Please design the piece that holds a contact board on top of a fan tray and earths it. Measure from the centre of the board's top face, x along the tray.

The board is 77 x 36 and 1.6 thick. M3 x 5 screws come up through it on a 68.5 x 15.5 pattern, with ground lands around them. The host's contact block, 56 x 27, comes down onto the middle of the board and presses with 20 N; the board rests on the fans, which take that push.

The tray's steel end walls have inner faces 182.8 apart. Each has two holes for M3 x 5 countersunk screws, at y = ±7, 7.2 below the datum. Fans fill the space below, from 1.6 under the datum. Beside the end walls their flanges leave 30 mm free in y, and from 4.5 below the datum their screw bosses leave only 22. Above the fans there is 38 mm in y. We build 20,000 a year.

The bracket is a bridge of 0.8 mm galvanised steel, 182.6 long, so it drops between the end walls with 0.1 mm a side, which the screws take up. Bare zinc on the board's ground lands makes the earth path.

Its 58 x 29 window clears the contact block by 1 mm all round. Since 0.8 mm of sheet holds only 1.6 turns of M3 thread, each screw gets a collar drawn 1 mm out of the sheet and tapped in the die. Four stand up around the window, and two point inward on each leg.

The legs follow the gaps that the outer fans leave beside the end walls: 29 mm wide at the top to pass the flanges, then a tongue 21.2 wide between the bosses. The plate is 37.2 wide to stay inside the 38 mm. A progressive die pierces, taps, trims and folds it.

CAD program (FreeCAD, mm):

```python
"""Board bracket. Origin: in the middle of the window, on the bracket's top face, 0.8 above the brief's datum."""

import math

import FreeCAD as App
import Part
from FreeCAD import Vector

T = 0.8
BEND_R = 0.8
CORNER_R = 0.6
KNEE = BEND_R + T  # outside radius of a fold
PLAY = 0.4
M3 = 3
COLLAR_H = 1
FAN_DEPTH = 38
FAN_BOSS_L = 8
WIDTH = 184.4
LEG_PLAY = 0.1
BOARD_SCREWS = (68.5, 15.5)
WINDOW_L, WINDOW_W, LEG_W, BRACKET_NOTCH = 58, 29, 29, 3
LEG_H, LEG_SHOULDER, LEG_HOLE, LEG_PITCH = 13, 4, 8, 14
BRACKET_END = WIDTH / 2 - T - LEG_PLAY
LEG_SCREWS = [(side * LEG_PITCH / 2, -LEG_HOLE) for side in (-1, 1)]


def sheet(length, width, radius=0):
    """A flat rectangle of the sheet, with its top face at the origin."""
    blank = Part.makeBox(length, width, T, Vector(-length / 2, -width / 2, -T))
    if not radius:
        return blank
    corners = [e for e in blank.Edges if abs(e.Vertexes[0].Z - e.Vertexes[1].Z) > T / 2]
    return blank.makeFillet(radius, corners)


side = BRACKET_END
plate = (
    sheet(2 * (side - BRACKET_NOTCH), FAN_DEPTH - 2 * PLAY, CORNER_R)
    .fuse(sheet(2 * (side - KNEE), LEG_W))
    .cut(sheet(WINDOW_L, WINDOW_W, CORNER_R))
)
screws = [(i * BOARD_SCREWS[0] / 2, j * BOARD_SCREWS[1] / 2) for i in (-1, 1) for j in (-1, 1)]
collars = [Part.makeCylinder((M3 + T) / 2, COLLAR_H, Vector(x, y, 0)) for x, y in screws]
holes = [Part.makeCylinder(M3 / 2, T + COLLAR_H, Vector(x, y, -T)) for x, y in screws]
plate = plate.fuse(collars).cut(holes)

diagonal = math.sqrt(0.5)


def fold_point(x, z):
    """A point of the fold's profile, measured from the centre of the bend."""
    return Vector(side - KNEE + x, -LEG_W / 2, -KNEE + z)


outside = Part.Arc(
    fold_point(0, KNEE), fold_point(KNEE * diagonal, KNEE * diagonal), fold_point(KNEE, 0)
)
inside = Part.Arc(
    fold_point(BEND_R, 0), fold_point(BEND_R * diagonal, BEND_R * diagonal), fold_point(0, BEND_R)
)
profile = Part.Wire(
    [
        outside.toShape(),
        Part.LineSegment(fold_point(KNEE, 0), fold_point(BEND_R, 0)).toShape(),
        inside.toShape(),
        Part.LineSegment(fold_point(0, BEND_R), fold_point(0, KNEE)).toShape(),
    ]
)
fold = Part.Face(profile).extrude(Vector(0, LEG_W, 0))

# its tongue reaches down between the fan's bosses
tongue = FAN_DEPTH / 2 - FAN_BOSS_L - PLAY
outline = [
    Vector(side, y, z)
    for y, z in [
        (-LEG_W / 2, -KNEE),
        (-LEG_W / 2, -LEG_SHOULDER),
        (-tongue, -LEG_SHOULDER),
        (-tongue, -LEG_H),
        (tongue, -LEG_H),
        (tongue, -LEG_SHOULDER),
        (LEG_W / 2, -LEG_SHOULDER),
        (LEG_W / 2, -KNEE),
    ]
]
leg = Part.Face(Part.makePolygon(outline + outline[:1])).extrude(Vector(-T, 0, 0))
leg_corners = [
    e
    for e in leg.Edges
    if abs(e.Vertexes[0].X - e.Vertexes[1].X) > T / 2 and e.Vertexes[0].Z < -KNEE - CORNER_R
]
leg = leg.makeFillet(CORNER_R, leg_corners)
leg_collars = [
    Part.makeCylinder((M3 + T) / 2, COLLAR_H, Vector(side - T, y, z), Vector(-1, 0, 0))
    for y, z in LEG_SCREWS
]
leg_holes = [
    Part.makeCylinder(M3 / 2, T + COLLAR_H, Vector(side, y, z), Vector(-1, 0, 0))
    for y, z in LEG_SCREWS
]
leg = leg.fuse(leg_collars).cut(leg_holes).fuse(fold)

result = plate.fuse([leg, leg.mirror(Vector(0, 0, 0), Vector(1, 0, 0))]).removeSplitter()
Part.show(result)
```
